- Upright track for one side of a furnace's charging door, which weighs 1.6 kN and rises 465 mm.
- Datum: x from the porch wall's outer face toward the doorway, y outward from the porch's end, z up from the sill plate.
- It stands on the sill and meets the end of the 8 mm porch wall.
- Two wheels, 110 across, run at y 65. With the door shut they are at z 140 and 420. Their axles end at x 10.
- Cams 12 high fill the space between wheel and track on the outer side.
- The door's side is at x 62. It has 3 mm pads at y 136, which need an edge to run along.
- A door frame 20 thick butts against the track at x 58, from z 565 to 800.
- An M12 bolt with a nut outside stops the upper wheel. It takes 1.9 kN: drive 5.4 kN less the door, shared by two tracks.
- Hot, dusty place; 20 a year.

The track has to hold a wheel on both sides, carry cams and give the door's pads an edge. A channel does all three. None is rolled at 140 x 58 x 8: the nearest, UPN 140, is 60 deep, with a 7 mm web and tapered flanges. So I weld it from S235 flat bar, a 140 x 8 web and two 50 x 8 flanges, stitched with 3 mm fillets in the inner corners, and nothing needs folding.

- **Width 140:** two 8 mm flanges, the 110 wheel, 12 for the cams and 2 of play on the furnace side.
- **Depth 58:** the axle ends clear the web by 2 mm. The flange edge stops 4 mm short of the door, so the 3 mm pads have 1 mm of play.
- **Stop hole:** M12, tapped through the web at z 946. That is the raised wheel's centre at 885, plus its radius of 55 and the bolt's of 6. It lies on the wheel's line, 5 mm off the web's middle. The web alone gives only 8 mm of thread, and the nut outside adds to it.
- **Length 965:** this leaves 13 mm of steel above the stop hole.

The model, in OpenSCAD:

```openscad
// Rear guide, the track of the brief. Here y = 0 is the web's middle, 70 outward from the porch's end.

$fn = 96;

PORCH_Y = 3195;
POST_W = 140;
POST_D = 58;
POST_T = 8;
DOOR_H = 560;
DOOR_LIFT = 465;
WHEEL_D = 110;
WHEEL_PITCH = 280;
CAM_H = 12;
WHEEL_Y = PORCH_Y + POST_W - POST_T - CAM_H - WHEEL_D / 2;
WHEEL_Z = (DOOR_H + WHEEL_PITCH) / 2;  // heights on the guides count from the sill plate
TRACK = PORCH_Y + POST_W / 2 - WHEEL_Y;  // the axles run so far off the guides' middle
DOOR_STOP_D = 12;
GUIDE_L = 965;
DOOR_STOP_Z = WHEEL_Z + DOOR_LIFT + (WHEEL_D + DOOR_STOP_D) / 2;
STOP_HOLE = [0, -TRACK, DOOR_STOP_Z];
eps = 0.01;

// Along z, open toward +x.
module channel(length, w = POST_W, depth = POST_D, t = POST_T) {
    linear_extrude(length)
        difference() {
            translate([0, -w / 2])
                square([depth, w]);
            translate([t, t - w / 2])
                square([depth - t + eps, w - 2 * t]);
        }
}

difference() {
    channel(GUIDE_L);
    translate(STOP_HOLE)
        rotate([0, 90, 0])
            translate([0, 0, -eps])
                cylinder(d = DOOR_STOP_D, h = POST_T + 2 * eps);
}
```
